At the front of a toy ant's box-shaped body, one piece has to close the box, hold up the loose lid's front edge and carry the head. Heights are from the crank axis. The side plates' inner faces are 90 mm apart, and each has a slot 11.25 mm high and 3.25 mm wide, centred at +3 mm. The floor's top is at −11 mm, with a central slot 16.25 × 3.25 mm through its 3 mm thickness. The lid's underside is at +27 mm. Legs swing past outside, from 9 mm beyond the plates' inner faces. The head is an upright 3 mm board on the centre line, at right angles to this piece. Its lower edge is at +36 mm, and a slot 9 mm deep runs up from there. A child must be able to fit the head by hand, without glue. We make 1,500 kits a year for indoor use.

Wall and neck can be one flat piece, so no joint is needed between them. It is laser cut from 3 mm colour-faced MDF.

The panel is 90 mm wide and runs from −11 to +27 mm, floor to lid. An 11 mm tab on each side enters the side plates and reaches 8 mm from the panel, which leaves 1 mm to the swinging legs. A 16 mm tab goes down through the floor.

The neck starts 64 mm wide at lid height, which leaves a 13 mm shoulder on each side for the lid to rest on. It curves in to 22 mm at its top, at +54.5 mm. A slot 9.5 mm deep runs down from there to +45 mm, exactly where the head's own slot ends, so the two boards lap over 18.5 mm. The slot is 2.9 mm wide for 3 mm board, to grip, and its mouth flares by 0.5 mm a side to start the head by hand. Board can be 0.15 mm thicker or thinner than its nominal 3 mm, which is more than this grip: at 2.85 mm the head would be loose, and at 3.15 mm too tight for a child. So the widths of both slots, here and in the head, must be set to each batch of board with a gauge, to stay 0.1 mm under it.

CAD program (build123d, mm):

```python
"""Front wall, lying flat: x runs across the ant from its centre line, y is the height from the crank axis, and z is the board's thickness."""

from build123d import *

BOARD = 3
CROSS_GRIP, CROSS_LEAD = 0.1, 0.5  # the head's cross slots are this much under the board, and have a lead-in
TAB_WIDE, TAB_NARROW, TAB_CORNER = 16, 11, 1  # the round corners lead a tab into its slot
TAB_OUT, WALL_TAB_OUT = 5.5, 5  # past the panel that the tab goes through; the end legs swing over the walls' tabs
RING_SEAT = 2.5
RING_NOTCH = 1.5
INNER_Y = 45  # the side plates' inner faces
FLOOR_Z = -11
LID_Z = 27
WALL_TAB_Z = 3
NECK_TOP, NECK_WAIST, NECK_ROOT = (11, 54.5), (18, 36), (32, LID_Z)
HEAD_Z = 36
HEAD_LAP = 9  # where the two cross slots meet
RIGHT, LEFT = SIDES = (-1, 1)


def ring_tab(width, out=TAB_OUT):
    """A tab that points along +y from the edge at the origin. Its neck, just past the next panel, can take a rubber ring; this wall has none, as the side plates hold it between them."""
    with BuildSketch(mode=Mode.PRIVATE) as tab:
        Rectangle(width, BOARD + out, align=(Align.CENTER, Align.MIN))
        fillet(tab.vertices().group_by(Axis.Y)[-1], TAB_CORNER)
        with Locations(*[(s * width / 2, BOARD + RING_SEAT / 2) for s in SIDES]):
            Rectangle(2 * RING_NOTCH, RING_SEAT, mode=Mode.SUBTRACT)
    return tab.sketch


def wall_panel():
    """The panel of a cross wall, with a tab for each side plate and one for the floor."""
    with BuildSketch(mode=Mode.PRIVATE) as panel:
        with Locations((0, FLOOR_Z)):
            Rectangle(2 * INNER_Y, LID_Z - FLOOR_Z, align=(Align.CENTER, Align.MIN))
        with Locations(*[Location((s * INNER_Y, WALL_TAB_Z), -s * 90) for s in SIDES]):
            add(ring_tab(TAB_NARROW, WALL_TAB_OUT))
        with Locations(Location((0, FLOOR_Z), 180)):
            add(ring_tab(TAB_WIDE))
    return panel.sketch


def cross_slot(depth):
    """Half of the joint between head and neck: its mouth lies at the origin, and it runs along +y."""
    half = (BOARD - CROSS_GRIP) / 2
    with BuildSketch(mode=Mode.PRIVATE) as slot:
        Polygon((half + CROSS_LEAD, 0), (half, CROSS_LEAD), (half, depth), (-half, depth), (-half, CROSS_LEAD), (-half - CROSS_LEAD, 0), align=None)
    return slot.sketch


with BuildPart() as wall:
    with BuildSketch():
        add(wall_panel())
        with BuildLine():
            left, right = [ThreePointArc(*[(s * y, z) for y, z in (NECK_ROOT, NECK_WAIST, NECK_TOP)]) for s in SIDES]
            Line(left @ 0, right @ 0)
            Line(left @ 1, right @ 1)
        make_face()
        with Locations(Location((0, NECK_TOP[1]), 180)):
            add(cross_slot(NECK_TOP[1] - HEAD_Z - HEAD_LAP), mode=Mode.SUBTRACT)
    extrude(amount=BOARD)

result = wall.part
```
